I need the forearm wall that the elbow servo drives. The forearm, its hand and a 50 g item weigh 0.29 kg; the servo stalls at 2 N m and bends the elbow forward by 90 degrees.

All positions are from the elbow's axis, with the forearm hanging:
- Servo horn, against the inside face: 20 mm across, four M3 threads on a 14 mm circle, and a centre screw with a 5.7 mm head that is driven through this wall.
- Back piece: outer face 40 behind; lugs 8 mm high and 3 mm deep at 80 and 107 below; screw points 35 behind, at 68 and 119 below.
- Palm: its cuff meets the wall's lower edge at 140 below; screw points 134 below, at 9.4 ahead and 0.6 behind.
- Front cover: laps the inside face as far back as 14 ahead, from 45 to 140 below.

The upper arm passes 2 mm from the inside face. Indoor use, ten a year.

Everything joins a flat face or its edge, so I cut the wall from 3 mm ABS sheet by laser. It stays plain on the inside, where the upper arm passes at 2 mm, and all screws enter from outside.

The horn's four screws set the thickness. At stall each takes 2 / (4 x 0.007) = 71 N, or 8 MPa on 3 x 3 mm of sheet. A 6.2 mm centre hole clears the head of the horn's own screw and leaves 2.2 mm of material to each screw hole.

Two notches in the rear edge, 3 mm deep and 8.2 mm high, take the back's lugs. They set the wall's position, so the 3.4 mm screw holes need not. The front edge lies 22 mm ahead along the cover, which gives 8 mm of lap for cement.

Above the cover the front edge steps back to 16 mm. The top stands 15 mm above the axis and runs out to 58 mm behind it, with a 10 mm radius at the front corner.

CAD program (CadQuery, mm):

```python
"""Fore inner cheek."""

import math
import cadquery as cq

CHEEK = 3
CLEAR = 3.4
TAB_PLAY = 0.2
HORN_BOLTS = 14
HORN_SCREW_ROOM = 6.2
FORE_L = 140
FORE_REAR = 40
FORE_CHEEK = [(-16, 15), (58, 15), (FORE_REAR, -62), (FORE_REAR, -126), (28, -FORE_L), (-22, -FORE_L), (-22, -45), (-16, -35)]
CRANK_TOP = 31.4
PIVOT_L = 6
LEVER_T = 8
BACK_BOSSES = [(35, -68), (35, -119)]
FORE_LUGS_Z = (-80, -107)
FORE_LUG = 8
PALM_SCREWS = [(-5, -134), (5, -134)]
sin, cos = (lambda a, f=f: f(math.radians(a)) for f in (math.sin, math.cos))
TT_Y = FORE_REAR - CHEEK
PALM_Y = TT_Y - CRANK_TOP - PIVOT_L - LEVER_T / 2


def ring(d, count, start=0):
    """Points spaced evenly on a circle of diameter d."""
    return [(d / 2 * cos(start + 360 * k / count), d / 2 * sin(start + 360 * k / count)) for k in range(count)]


axis_hole = HORN_SCREW_ROOM
bolts = ring(HORN_BOLTS, 4)

cheek = (
    cq.Workplane("YZ")
    .polyline(FORE_CHEEK)
    .close()
    .extrude(CHEEK / 2, both=True)
)
cheek = cheek.edges("|X").edges(">Z").edges("<Y").fillet(10)
cheek = cheek.edges("|X").edges(">Y").fillet(2)
cheek = (
    cheek.faces(">X")
    .workplane(origin=(0, 0, 0))
    .pushPoints([*((PALM_Y + y, z) for y, z in PALM_SCREWS), *BACK_BOSSES, *bolts])
    .hole(CLEAR)
    .pushPoints([(0, 0)])
    .hole(axis_hole)
    .pushPoints([(FORE_REAR, z) for z in FORE_LUGS_Z])
    .rect(2 * CHEEK, FORE_LUG + TAB_PLAY)
    .cutThruAll()
)

result = cheek
```
